A track sprocket is built as a stack on a 13.95 mm arbor and clamped by three M3 cap screws spaced equally on a 10.5 mm radius. This part closes the stack's outer end: it takes the screws' 5.5 mm heads on one face, bears on three 5 mm spacers with the other, and keeps the screws' outer ends centred on the arbor. The arbor's last 2 mm are free for it, and a flanged bearing, 13.6 mm across, sits on the arbor's end face. A fixed plate stands 5.5 mm beyond that face, so screw heads and all must stay inside this gap. It turns in the open, among dust and grit, and 600 a year are needed.

The heads reach 13.25 mm from the centre, so a plain round disc of 30 mm diameter supports them fully, with 1.75 mm to spare at the rim. Its 2 mm thickness ends flush with the arbor. The 3 mm screw heads then leave 2.5 mm to the fixed plate.

The 14.15 mm bore slips over the arbor with 0.2 mm of play, and three 3.2 mm holes hold the screws on their circle. Each spacer sits directly under a screw head, so the clamping force passes straight through and doesn't bend the disc.

It is laser cut from stainless 304 and tumbled to take off the burrs. Left bare, it has no paint under the screw heads that could creep and loosen them.

The part in CadQuery (millimetres):

```python
"""Bearing disc."""

import cadquery as cq

SHEET = 2
BOLT_R = 10.5
BOLTS = 3
ARBOR_D = 14
END_DISC_D = 30

DISC_BORE = ARBOR_D + 0.15

disc = (
    cq.Workplane("XY")
    .circle(END_DISC_D / 2)
    .extrude(SHEET)
    .faces(">Z")
    .workplane(origin=(0, 0, SHEET))
    .hole(DISC_BORE)
    .faces(">Z")
    .workplane(origin=(0, 0, SHEET))
    .polarArray(BOLT_R, 60, 360, BOLTS)
    .hole(3.2)
)

result = disc
```
